- **What it does:** closes one side of a rover's body against rain and thrown mud. It comes off when the wiring must be reached.
- **Datum:** on the frame's outer face, mid-length, at the centre of the lower rail.
- **Frame:** the upper rail's centre is at +255 mm and the frame's top at +270 mm. Posts stand at ±310 mm. All have slots for M6 nuts; the posts' slots are free at +50 mm.
- **Ends:** front and rear panels have their outer faces at ±327 mm, and their edges need covering.
- **Wheel drives:** two 12 mm plates lie on the same face, from 185 to 325 mm each side of the middle, up to +8 mm.
- **Room outward:** 23 mm to the tyres, which hide the posts at +50 mm.
- **Number:** 120 a year, the same piece left and right.

A flat 2 mm sheet of 5052-H32 is enough, since the frame carries the loads. It is laser-cut, powder-coated, and symmetrical about its middle, so one piece serves both sides.

The panel is 654 mm long and reaches the outer faces of the end panels, so it covers their edges. It is 280 mm high, from 10 mm below the datum to the frame's top.

The drive plates occupy the lower corners. Each corner is cut away to 1 mm above the plate and 1 mm beyond its inner edge. The panel can then come off with the drive plates in place. The cuts leave the lowest 19 mm of the end panels' edges bare, from -10 to +9 mm; that is below the body's floor, which lies at +15 mm.

With those corners gone, the end screws move up the posts to +50 mm. They lie behind the tyres there, so the wheels must come off first. Four more screws hold the upper edge at ±140 and ±280 mm, and two hold the lower edge at ±50 mm. All eight holes are 6.6 mm. Corners are rounded to 2 mm, for the coating and for hands.

The model, in OpenSCAD:

```openscad
// Side panel. The origin is on its inner face, at the middle of its lower edge,
// 10 mm below the datum; x runs along the rover, y up and z outward. PLATE_TOP
// and the values in _Z are heights above the ground, where the datum is at LOW_Z.

$fn = 96;

SIDES = [-1, 1];
CLEAR_6 = 6.6;  // ISO 273 medium
BAR = 30;
POST_Y = 310;
LOW_Z = 230;
TOP_Z = 485;
FRAME_Y = POST_Y + BAR / 2;
FRAME_TOP = TOP_Z + BAR / 2;
SHEET = 2;
SHEET_R = 2;
PANEL_Z = 220;
PANEL_H = FRAME_TOP - PANEL_Z;
SIDE_SCREWS = [
    for (s = SIDES, p = [[280, TOP_Z], [140, TOP_Z], [50, LOW_Z], [POST_Y, 280]])
        [s * p[0], p[1]]
];
AXLE_Y = 255;
PLATE_W = 140;
PLATE_TOP = 238;

// Rounds the inner and then the outer corners of a profile.
module rounded(r) {
    offset(r = r) offset(delta = -r)
        offset(r = -r) offset(delta = r)
            children();
}

module blank() {
    difference() {
        translate([0, PANEL_H / 2])
            square([2 * (FRAME_Y + SHEET), PANEL_H], center = true);
        for (s = SIDES)
            translate([s * (AXLE_Y + 1), 0])
                square([PLATE_W + 4, 2 * (PLATE_TOP + 1 - PANEL_Z)], center = true);
    }
}

module panel() {
    linear_extrude(height = SHEET)
        difference() {
            rounded(SHEET_R) blank();
            for (p = SIDE_SCREWS)
                translate([p[0], p[1] - PANEL_Z])
                    circle(d = CLEAR_6);
        }
}

panel();
```
